One turn of a lever must move both jaws of a small centring vise by the same amount. This is the spindle that does it. Distances count along its axis from the middle of the vise, in mm.

- Support: a brass block 12 thick at the middle, with an 8.1 wide slot. It must hold the spindle endwise, with 0.1 to 0.2 of play. The slot is open below; a brass saddle, also 12 thick, stands in it under the spindle.
- Nuts: M8, 14 long, left-handed in front and right-handed behind. Their centres move from 33 to 53.
- Jaws around the nuts have 9 mm holes. Their inner faces come as near as 23.
- Lever in front, from 81: bore 6, 11 deep, with a 2 mm cross pin 2.5 from its end.
- Rear end at 63: an M4 screw and a washer stop the rear jaw there.
- The axis lies 10 above the deck.
- Clamping force 400 N; a strong hand gives 4.5 N m. One a year.

The weakest place is the 6 mm stub in the lever, where the cross pin's hole cuts it. A hand's 4.5 N m gives 150 MPa of shear there, equal to about 260 MPa in tension. That is too much for plain mild steel, so the spindle is turned from 42CrMo4.

In the middle an 8 mm journal, 12.16 mm long, runs in the support with 0.16 mm of play. Collars of 12 mm diameter hold it endwise. They end at 16 mm, clear of the closed jaws, and stay above the deck.

Next to each collar a relief of 6.2 mm diameter lets the threading tool run out. The threads start at 20 mm, before the nuts' innermost position at 26, and run to 81 in front and 63 behind. The rear end has an M4 thread for the stop screw.

Journal and collars are cut in one chucking, so that they run true. Each threaded half is turned on a centre, as it is long and thin.

The model, in build123d:

```python
"""Vise spindle. M8, left-handed toward the lever and right-handed behind, so that a clockwise turn closes the vise.
Drawn on end: z runs along the axis from the middle of the vise, with the rear end up."""

from typing import NamedTuple
from build123d import *

BACK = (0, 1, 0)
DOWN = (0, 0, -1)
PITCH = {1.6: 0.35, 2: 0.4, 2.5: 0.45, 3: 0.5, 4: 0.7, 5: 0.8, 6: 1, 8: 1.25, 18: 1}
CORE = {1.6: 1.25, 2: 1.6, 2.5: 2.05, 3: 2.5, 4: 3.3, 5: 4.2, 6: 5, 8: 6.8, 18: 17}
DOWEL_FIT = 0.02  # a dowel's holes are reamed this much under in one piece, and over in the other
DOWEL_SLOT = 0.6  # the second hole of each pair is a slot, this much longer than wide
LEAD_IN = 0.4  # the chamfer at the mouth of each reamed or bored seat
VISE_GAP = 12
VISE_OPEN = 40
JAW_PLATE_L = 43
JAW_Y = VISE_GAP / 2 + JAW_PLATE_L
JAW_RANGE = (-VISE_GAP / 2, (VISE_OPEN - VISE_GAP) / 2)
SPINDLE_D, SPINDLE_FRONT, SPINDLE_REAR = 8, 81, JAW_Y + JAW_RANGE[1]
STUB_D = 6
STUB_L = 10
CROSS_PIN = 2.5
RING_D, RING_END, NECK_D, THREAD_FROM = 12, 16, 6.2, 20  # the spindle's collars and thread reliefs
SUPPORT_L = 12
END_PLAY = 0.16  # of the collars on support and saddle
RING_FROM = (SUPPORT_L + END_PLAY) / 2


class Bore(NamedTuple):
    """A hole: its mouth, its way in, and the depth of its full diameter. size: its thread or reamed diameter, over length.
    across: the way in which a slot is longer."""

    at: tuple
    along: tuple
    d: float
    depth: float
    kind: str = "plain"
    size: float = 0
    length: float = 0
    blind: bool = False
    across: tuple = None


def tapped(m, length, along, places, blind=False):
    return [Bore(at, along, CORE[m], length + blind * 3 * PITCH[m], "tap", m, length, blind) for at in places]


def reamed(d, length, along, places, blind=False):
    return [Bore(at, along, round(d - 0.2, 1), length + 0.5 * blind, "ream", d, length, blind) for at in places]


def dowel_slot(hole):
    for width, depth, taper in ((hole.size, hole.length, 0), (hole.size + 2 * LEAD_IN, LEAD_IN, 45)):
        with BuildSketch(Plane(hole.at, x_dir=hole.across, z_dir=hole.along)) as sketch:
            SlotCenterToCenter(DOWEL_SLOT, width)
        extrude(sketch.sketch, amount=depth, taper=taper, mode=Mode.SUBTRACT)


def drill(*groups):
    """Cuts the holes in the part that is being built."""
    low = (Align.CENTER, Align.CENTER, Align.MIN)
    for hole in (hole for group in groups for hole in group):
        if hole.kind == "slot":
            dowel_slot(hole)
        with Locations(Plane(hole.at, z_dir=hole.along)):
            if hole.kind == "sink":
                Cone(hole.size / 2, hole.d / 2, hole.length, align=low, mode=Mode.SUBTRACT)
            elif hole.kind in ("tap", "ream", "counterbore"):
                Cylinder(hole.size / 2, hole.length, align=low, mode=Mode.SUBTRACT)
            Cylinder(hole.d / 2, hole.depth, align=low, mode=Mode.SUBTRACT)
            if hole.kind in ("ream", "seat"):
                r = max(hole.d, hole.size) / 2
                Cone(r + LEAD_IN, r - LEAD_IN, 2 * LEAD_IN, align=low, mode=Mode.SUBTRACT)
            if hole.blind:
                with Locations((0, 0, hole.depth)):
                    Cone(hole.d / 2, 0, 0.3 * hole.d, align=low, mode=Mode.SUBTRACT)


def outline(plane, corners):
    """A sketch through corners (a, b) or (a, b, radius)."""
    with BuildSketch(plane) as sketch:
        Polygon(*[c[:2] for c in corners], align=None)
        for a, b, *r in corners:
            if any(r):
                fillet(sketch.vertices().sort_by_distance((a, b, 0))[0], r[0])
    return sketch.sketch


def turned(profile):
    """Revolves (radius, z) corners about z."""
    revolve(outline(Plane.XZ, profile), Axis.Z)


def shaft_profile(d, start, end, edge):
    return [(0, start), (d / 2 - edge, start), (d / 2, start + edge), (d / 2, end - edge), (d / 2 - edge, end), (0, end)]


STUB_FIT = STUB_D - 0.02
THREAD_EDGE = (SPINDLE_D - STUB_FIT) / 2
SPINDLE_PIN_HOLE = reamed(2 - DOWEL_FIT, STUB_D, BACK, [(0, -STUB_D / 2, -SPINDLE_FRONT - CROSS_PIN)])
SPINDLE_END_HOLE = tapped(4, 9, DOWN, [(0, 0, SPINDLE_REAR)], blind=True)


def spindle_half(end):
    """From the journal outward: collar, relief and thread."""
    r = SPINDLE_D / 2
    return [(r, RING_FROM), (RING_D / 2, RING_FROM), (RING_D / 2, RING_END), (NECK_D / 2, RING_END), (NECK_D / 2, THREAD_FROM), (r, THREAD_FROM), (r, end - THREAD_EDGE), (r - THREAD_EDGE, end)]


STUB_PROFILE = shaft_profile(STUB_FIT, -SPINDLE_FRONT - STUB_L, 0, 0.4)[:3]

with BuildPart() as spindle:
    turned(STUB_PROFILE + [(r, -z) for r, z in spindle_half(SPINDLE_FRONT)[::-1]] + spindle_half(SPINDLE_REAR) + [(0, SPINDLE_REAR)])
    drill(SPINDLE_PIN_HOLE, SPINDLE_END_HOLE)

result = spindle.part
```
